An underwater vehicle carries a capsule under its pressure hull, on a rail. Two posts join rail and hull. Design the post; four are needed a year.

Measured down from the hull axis:
- The hull is a 6061 aluminium tube, 260 mm outside, with a 7 mm wall that may not be pierced.
- The rail is a channel 30 mm wide. Its flat back lies at 154.35 mm and is 3 mm thick, with one 6.6 mm hole on the centreline at each post. M6 × 12 screws come up from below.
- The capsule's axis lies at 217 mm.

The capsule and its instruments weigh 7 kg. On a rolling boat they can pull with 275 N in any direction at the capsule's axis; one post alone must bear that. Both rail holes must line up. The post lives in seawater.

The hull may not be pierced, so the post is welded on, which calls for the same 6061 alloy. It is laser-cut from 15 mm plate, with one end following the hull's 130 mm radius and the other flat against the rail.

Its width is the rail's full 30 mm, which gives the single screw a 15 mm lever against sideways rocking. Along the hull the section is weakest: 275 N × 87 mm over 30 × 15² / 6 = 1,125 mm³ gives 21 MPa, well under the 96 MPa I allow beside a weld.

The M6 thread is 11 mm deep; the screw uses 9. The drill stops about 9 mm short of the hull. Welding shifts the post a little, so the hole is drilled and tapped in a jig afterwards, to match the rail. Anodising and paint follow, with the hull.

The model, in build123d:

```python
"""Keel post. x runs down from the hull axis, and z along the hull, from one face of the plate."""

import math
from collections import namedtuple
from functools import cache
from build123d import *

def leg(hypotenuse, other):
    """The third side of a right triangle."""
    return math.sqrt(hypotenuse**2 - other**2)


Drilling = namedtuple("Drilling", "at along d depth size pitch thread sink ream", defaults=(0, 0, 0, 0, False))
COARSE = {3: 0.5, 4: 0.7, 5: 0.8, 6: 1, 8: 1.25, 10: 1.5}
UP = (0, 0, 1)
WEST = (-1, 0, 0)


def tapped(at, along, size, thread, pitch=None):
    """Tapped over the length thread, and drilled three pitches deeper."""
    pitch = pitch or COARSE[size]
    return Drilling(at, along, round((size - pitch) * 20) / 20, thread + 3 * pitch, size, pitch, thread)


HULL_R = 130
BORE_R = 124
FLOAT_R = 59
KEEL_R = 54
KEEL_Z = -217
CHANNEL_W, CHANNEL_H, CHANNEL_T = 30, 10, 3
FLOAT_DROP, KEEL_DROP = (leg(r, CHANNEL_W / 2 - CHANNEL_T) + CHANNEL_H for r in (FLOAT_R, KEEL_R))  # capsule axis to the back of its rail
LUG_T = 15
POST_END = -(KEEL_Z + KEEL_DROP)
POST_HOLES = [tapped((POST_END, 0, LUG_T / 2), WEST, 6, 11)]


def corners(rows):
    """A half section's corners, each chamfer as its two ends."""
    points = []
    for before, here, after in zip(rows[-1:] + rows[:-1], rows, rows[1:] + rows[:1]):
        if len(here) == 2:
            points.append(here)
            continue
        for other in (before, after):
            share = here[2] / math.dist(here[:2], other[:2])
            points.append((here[0] + share * (other[0] - here[0]), here[1] + share * (other[1] - here[1])))
    return points


def section(rows):
    """The half section as a sketch on XZ, to be revolved about Z."""
    with BuildSketch(Plane.XZ) as sketch:
        with BuildLine():
            Polyline(*corners(rows), close=True)
        make_face()
    return sketch.sketch


@cache
def drilled_room(d, depth, size, thread, sink):
    """What drill, tap and countersink take away, down from z = 0."""
    mouth = (size or d) / 2
    rows = [(0, 0.5), (0, -depth - 0.3 * d), (d / 2, -depth)]
    if size:
        rows += [(d / 2, -thread), (mouth, -thread)]
    rows += [(mouth, mouth - sink / 2), (sink / 2, 0), (sink / 2, 0.5)] if sink else [(mouth, 0.5)]
    with BuildPart() as room:
        revolve(section(rows), Axis.Z)
    return room.part


def drill(holes):
    add([Plane(h.at, z_dir=-Vector(h.along)).location * drilled_room(h.d, h.depth, h.size, h.thread, h.sink) for h in holes], mode=Mode.SUBTRACT)


def hull_lug(points):
    """A lug's outline, seen along the hull: the polygon less the hull."""
    with BuildSketch() as sketch:
        with BuildLine():
            Polyline(*points, close=True)
        make_face()
        Circle(HULL_R, mode=Mode.SUBTRACT)
    return sketch.sketch


half = CHANNEL_W / 2
with BuildPart() as post:
    extrude(hull_lug([(BORE_R, -half), (POST_END, -half), (POST_END, half), (BORE_R, half)]), LUG_T, dir=UP)
    drill(POST_HOLES)

result = post.part
```
